The long rails of a suction frame, 1,200 mm long and 40 mm high, run side by side with 130 mm between their inner faces. They are held together only near the middle. A spacer at each end must keep them parallel when the frame is knocked against a pallet or turned by its handle.

It stands between the inner faces, level with the rails and flush with their ends. An angle bracket with 40 mm legs sits in each inner corner, and its M8 screw meets the spacer 20 mm from its end, at mid-height. No cup hangs here. With two in each frame, 400 are wanted every year.

Nothing hangs on this piece, so it should be light and cheap: one length of slotted 40 × 40 mm profile in 6063-T6, sawn square and anodised.

The 40 mm height matches the long rails, so the frame stays flat above and below. A slot runs along the middle of each side, which puts a slot nut exactly where the bracket's screw arrives. No hole is drilled.

Cut to 130 mm, it fills the gap and its sawn ends bear on both rails. A sideways knock then passes through as compression, while the brackets keep the corners square. Their legs take up 40 mm at each end and leave 50 mm free between them.

The model, in CadQuery:

```python
"""End rail."""

import cadquery as cq

CELL, SLOT, SLOT_LIP, CORE = 40, 8.2, 4.5, 6.8  # 40-series profile with 8 mm slots
RAIL_Y = 105  # from the middle
END_L = 2 * (RAIL_Y - CELL)

half = CELL / 2
length = END_L

# Slotted profile, 40 high and one cell wide
bar = cq.Workplane("XY").box(CELL, CELL, length).edges("|Z").fillet(3)

groove = [(SLOT / 2, 1), (SLOT / 2, -SLOT_LIP), (10, -SLOT_LIP), (10, -7.5), (5.2, -12.3)]
slot = (
    cq.Workplane("XY", origin=(0, half, 0))
    .polyline([(-x, y) for x, y in groove] + groove[::-1])
    .close()
    .extrude(length / 2, both=True)
)
for angle in (0, 90, 180, 270):
    bar = bar.cut(slot.rotate((0, 0, 0), (0, 0, 1), angle))

core = cq.Workplane("XY").circle(CORE / 2).extrude(length / 2, both=True)

corner = cq.Workplane("XY").box(5, 5, length).edges("|Z").fillet(1)
bar = bar.cut(core)
for x in (-1, 1):
    for y in (-1, 1):
        bar = bar.cut(corner.translate((x * (half - 5), y * (half - 5), 0)))

result = bar
```
